A robot's inner arm turns on a reducer below it. This part gives the arm a second, upper journal.
- Arm hub, aluminium: a Ø28 hole runs up from a faced seat (z = 0) to z = 33. The seat is Ø33, with a grease room below it that must stay closed.
- Upper bearing: 6005, bore 25, from z = 37 to 49, held in a fixed bracket. The reducer alone must set the arm's height.
- Radial load at the bearing: about 1 kN at rest, up to 3.7 kN at peak. No thrust is wanted.
- The arm swings 132° each way, all day.
- The part stays in the arm for life; 1,200 a year.

Because the arm's height belongs to the reducer, the bearing has to float. The journal is Ø24.98, which leaves 0.02 mm of play in the bore, and its shoulder stops 0.5 mm short of the inner ring.

The shank is Ø28.05 and is pressed into the Ø28 hole from below, which also closes the grease room. A head Ø31 x 3 mm ends the pressing at a definite depth. A 2 mm taper leads the shank in.

I turn it from C45, journal and shank in one chucking, so that they run true to each other; then the head is faced. Strength isn't critical: 3.7 kN acting 6.5 mm above the shoulder gives about 16 MPa in the journal. The pin ends 1 mm above the bearing, with a 1 mm chamfer that guides the bearing on.

CAD program (OpenSCAD, mm):

```openscad
// Shoulder stub. A headed pin, pressed up through the inner arm's hub; its end runs in the bracket's bearing.

$fn = 96;

LEAD_IN = 0.5;  // chamfer at seats and spigots
TOP_BEARING = [25, 47, 12];  // bore, outer diameter, width
TOP_BEARING_Z = 221;
JOURNAL_PLAY = 0.02;
JOURNAL_FLOAT = 0.5;  // the bearing floats on the stub, so that only the reducer sets the arm's height
STUB_Z = 184;
STUB_D = 28;
STUB_HEAD = [31, 3];  // diameter, thickness
STUB_PRESS = 0.05;

module stub_profile() {
    head = STUB_HEAD[0];
    thick = STUB_HEAD[1];
    shank = (STUB_D + STUB_PRESS) / 2;
    journal = (TOP_BEARING[0] - JOURNAL_PLAY) / 2;
    shoulder = TOP_BEARING_Z - JOURNAL_FLOAT - STUB_Z;
    top = TOP_BEARING_Z + TOP_BEARING[2] + 1 - STUB_Z;

    polygon([
        // pin
        [0, top],
        [journal - 1, top],
        [journal, top - 1],
        [journal, shoulder],
        [shank - LEAD_IN, shoulder],
        [shank, shoulder - 2],
        [shank, 0],
        // head
        [head / 2, 0],
        [head / 2, LEAD_IN - thick],
        [head / 2 - LEAD_IN, -thick],
        [0, -thick]
    ]);
}

rotate_extrude()
    stub_profile();
```
